This fixed support carries the rocking beam of a laboratory balance; take the centre of its foot as datum, x along the beam. The foot stands on a cast step whose flat top ends 13.3 mm away along x on the shorter side, at a 4.5 mm round, held by two M3 screws from below at y = ±13, and an M6 post hangs from its centre, pulled sideways with up to 25 N at 42.5 mm below. Two downward knife edges lie 36.5 mm up and carry 41 N together, and with it a push along x as great as the post's pull and against it; each is 4 mm high and wide, with its tip at y = ±34.3 and an 8 mm collar ending at ±28, and the beam between them, 52 mm wide and reaching 12 mm below the edges, is lowered in from above. Each edge needs an agate V block (12 wide, 6.5 high, 4.5 thick, V 2.3 deep, its underside crowned to a 12 mm radius so that it rocks until the V bears along the whole edge), a 0.5 mm end plate with its inner face at ±34.5, and a sheet cover, 19.2 mm wide inside with a lip 6.4 mm behind its face, on one M2.5 screw 18.5 mm below the edge. Yearly need: 10,000.

The shape is a fork with two deep pockets, so I cast it in zinc, tap it afterwards and plate it. Zinc fills the 5 mm arms and gives pockets that need no milling.

Each arm ends in a block 18.4 mm wide, from 29 to 35 mm off centre. That clears the knife's collar by 1 mm and fits inside the cover. The pocket is 5.2 mm deep: 4.5 for the agate, 0.5 for the plate and 0.2 of play. A 7 mm slot, open at the top, lets the 4 mm knife come down with the beam.

The foot is a 32 mm disc. On the step's shorter side its rim overhangs the flat by 2.7 mm. The screws hold it all the same: post and knives tilt it with 25 x 79 = 1975 Nmm, which over 13.3 mm takes 150 N, and two M3 screws tightened to 0.5 Nm clamp with about 1600 N. Its M3 threads open downward for the screws. A central boss rises to 12.5 mm to give the post a long M6 thread. Half the load, 20.5 N, acts about 16 mm outside the foot on a 10 x 5.5 mm crossbar: 330 / 50 = 7 MPa. The knives' push along x, 12.5 N on each arm, also twists the crossbar with 12.5 x 33.5 = 420 Nmm, or 6 MPa in shear. Together that is about 12 MPa, still little for zinc.

The model, in CadQuery:

```python
"""Fulcrum yoke. The origin lies midway between the knife edges, at their height, 36.5 mm above the centre of the foot.
Its two screws are reached from below on the finished balance; their play lets the beam's far end be centred sideways."""

from math import radians, tan
import cadquery as cq

KNIFE_H = 114  # knife edges, from the underside of the casting that the yoke stands on
STEP_H = 77.5  # top of that casting's step, from the same underside
YOKE_SCREW_Y = 13
AGATE_W = 12
AGATE_H = 6.5
AGATE_T = 4.5
AGATE_PLAY = 0.2
V_DEPTH = 2.3
PLATE_T = 0.5
BLOCK_W, BLOCK_Y0, BLOCK_Y1, BLOCK_Z0, BLOCK_TOP = 18.4, 29, 35, -22.5, 6.2
KNIFE_SLOT_W, POCKET_DRAFT = 7, 1.1
COVER_SCREW_Z = -18.5
FORK_T, FORK_W = 5.5, 10
FOOT_R, FOOT_Z = 16, STEP_H - KNIFE_H
POST_THREAD = 6


def tand(angle):
    return tan(radians(angle))


def rect(x0, x1, y0, y1, r, corners=None):
    """A rectangle with all or only the selected corners rounded."""
    return (
        cq.Sketch()
        .push([((x0 + x1) / 2, (y0 + y1) / 2)])
        .rect(x1 - x0, y1 - y0)
        .reset()
        .vertices(corners)
        .fillet(r)
        .reset()
    )


def bearing_seat():
    """The pocket for agate and friction plate and the knife's slot, on the +y side."""
    floor, half = BLOCK_Y1 - PLATE_T - AGATE_T - AGATE_PLAY, AGATE_W / 2 + 0.1
    lean = (PLATE_T + AGATE_T / 2) * tand(POCKET_DRAFT)  # the agate's crown touches the drafted wall at its middle
    z0, z1 = V_DEPTH - AGATE_H - lean, V_DEPTH + 0.3
    mouth = cq.Workplane("XZ", origin=(0, BLOCK_Y1, 0))
    pocket = mouth.placeSketch(rect(-half - 0.05, half + 0.05, z0, z1, 0.4)).extrude(
        BLOCK_Y1 - floor, taper=POCKET_DRAFT
    )
    slot = mouth.placeSketch(
        rect(-KNIFE_SLOT_W / 2, KNIFE_SLOT_W / 2, -2, BLOCK_TOP + 2, 0.5)
    ).extrude(BLOCK_Y1 - BLOCK_Y0 + 1, taper=1.2)
    return pocket.union(slot)


def fork(bottom, corner):
    """Two arms with a bearing block on each."""
    out, inner = BLOCK_Y1 - 0.6, BLOCK_Y0 + 0.4
    arms = (
        cq.Workplane("YZ")
        .placeSketch(rect(-out, out, bottom, BLOCK_Z0 + 7, corner, "<Y"))
        .extrude(FORK_W / 2, taper=2)
        .mirror("YZ", union=True)
    )
    # an opening along x, drafted from both sides
    window = (
        cq.Workplane("YZ", origin=(-FORK_W / 2, 0, 0))
        .placeSketch(rect(-inner, inner, bottom + FORK_T, 0, corner - FORK_T, "<Y"))
        .extrude(FORK_W / 2, taper=2)
    )
    block = (
        cq.Workplane("YZ")
        .placeSketch(rect(BLOCK_Y0, BLOCK_Y1, BLOCK_Z0, BLOCK_TOP, 0.5))
        .extrude(BLOCK_W / 2, taper=1)
        .mirror("YZ", union=True)
        .cut(bearing_seat())
    )
    return (
        arms.cut(window)
        .cut(window.mirror("YZ"))
        .union(block)
        .union(block.rotate((0, 0, 0), (0, 0, 1), 180))
    )


def foot():
    """The round foot with the boss for the post."""
    top = FOOT_Z + 12.5
    profile = cq.Sketch().polygon(
        [
            (0, FOOT_Z),
            (FOOT_R, FOOT_Z),
            (FOOT_R, FOOT_Z + 3),
            (5.5, FOOT_Z + 3.8),
            (5.5, top - 0.3),
            (0, top),
            (0, FOOT_Z),
        ]
    )
    for x, z, r in [(FOOT_R, FOOT_Z + 3, 0.8), (5.5, FOOT_Z + 3.8, 1), (5.5, top - 0.3, 0.5)]:
        profile = profile.reset().vertices(cq.NearestToPointSelector((x, z, 0))).fillet(r)
    return cq.Workplane("XZ").placeSketch(profile.reset()).revolve(360, (0, 0, 0), (0, 1, 0))


# threads for the post, the yoke screws and the cover screws
post_hole = cq.Workplane("XY", origin=(0, 0, FOOT_Z)).circle(POST_THREAD / 2).extrude(14.5)
yoke_holes = (
    cq.Workplane("XY", origin=(0, 0, FOOT_Z))
    .pushPoints([(0, -YOKE_SCREW_Y), (0, YOKE_SCREW_Y)])
    .circle(3 / 2)
    .extrude(FORK_T + 1.5)
)
cover_holes = (
    cq.Workplane("XZ", origin=(0, 0, COVER_SCREW_Z))
    .circle(2.5 / 2)
    .extrude(BLOCK_Y1 + 1, both=True)
)

result = (
    fork(FOOT_Z + 0.3, 17.5)
    .union(foot())
    .cut(post_hole)
    .cut(yoke_holes)
    .cut(cover_holes)
)
```
